Purpose: to let an assembler shift a binocular objective sideways, in any direction, from dead centre to at least 0.5 mm off, and then have it clamped.

The ring turns in a mount bore of 29.0 mm. Depths run inward from the face of the clamping washer, which bears on this ring and is 28.8 mm outside and 27.4 mm inside. The mount's bore ends in a shoulder 2.8 mm deep. Inside the ring turns the lens cell, 27.26 mm outside, with its front face 0.8 mm deep; the lens sits 0.3 mm off the centre of that outside. The clamping force must pass through the ring to the cell and not to the mount's shoulder.

The lens needs 24 mm clear. A key has to reach the ring through the washer while the clamp is slack. Annual need: 8,000.

The lens is already 0.3 mm off centre in its cell, so I bore this ring 0.3 mm off centre too. Turned against each other, the two throws cancel; turned together, they add to 0.6 mm.

It is brass C360, turned outside to 28.96 mm, then bored off centre to 27.3 mm and blackened. That gives both fits 0.04 mm of play. The thin side is still 0.53 mm thick.

A lip 0.8 mm thick, bored 25.8 mm, lies over the cell's front and passes the clamping force to it. The ring is 2.6 mm long and stops 0.2 mm short of the mount's shoulder, so it cannot bottom there. Even with the lens off centre, the lip clears its 24 mm opening by 0.6 mm. Two key slots, 1 mm wide and 0.4 mm deep, cross the lip where it shows inside the washer.

CAD program (CadQuery, mm):

```python
"""Eccentric ring. Its lip and slots show inside the clamping washer, whose face lies at z = 6.5; z runs inward."""

import cadquery as cq

KEY_W, KEY_SHALLOW = 1, 0.4  # slots for a ring key
MOUNT_D = 31
MOUNT_SEAT = 29
RING_Z, RING_BORE, RING_LIP, THROW, FIT = (6.5, 9.1), 27.3, 25.8, 0.3, 0.04  # the two throws shift the lens by up to 0.6
OBJ_CELL_FOOT = 7.3

foot = cq.Workplane("XY", origin=(0, 0, RING_Z[0]))
seat = cq.Workplane("XY", origin=(0, 0, OBJ_CELL_FOOT))

result = (
    foot.circle((MOUNT_SEAT - FIT) / 2)
    .moveTo(THROW, 0)
    .circle(RING_LIP / 2)
    .extrude(RING_Z[1] - RING_Z[0])
    .copyWorkplane(seat)
    .moveTo(THROW, 0)
    .circle(RING_BORE / 2)
    .cutBlind(RING_Z[1] - OBJ_CELL_FOOT)
    .copyWorkplane(foot)
    .rect(KEY_W, 2 * MOUNT_D)
    .cutBlind(KEY_SHALLOW)
)
```
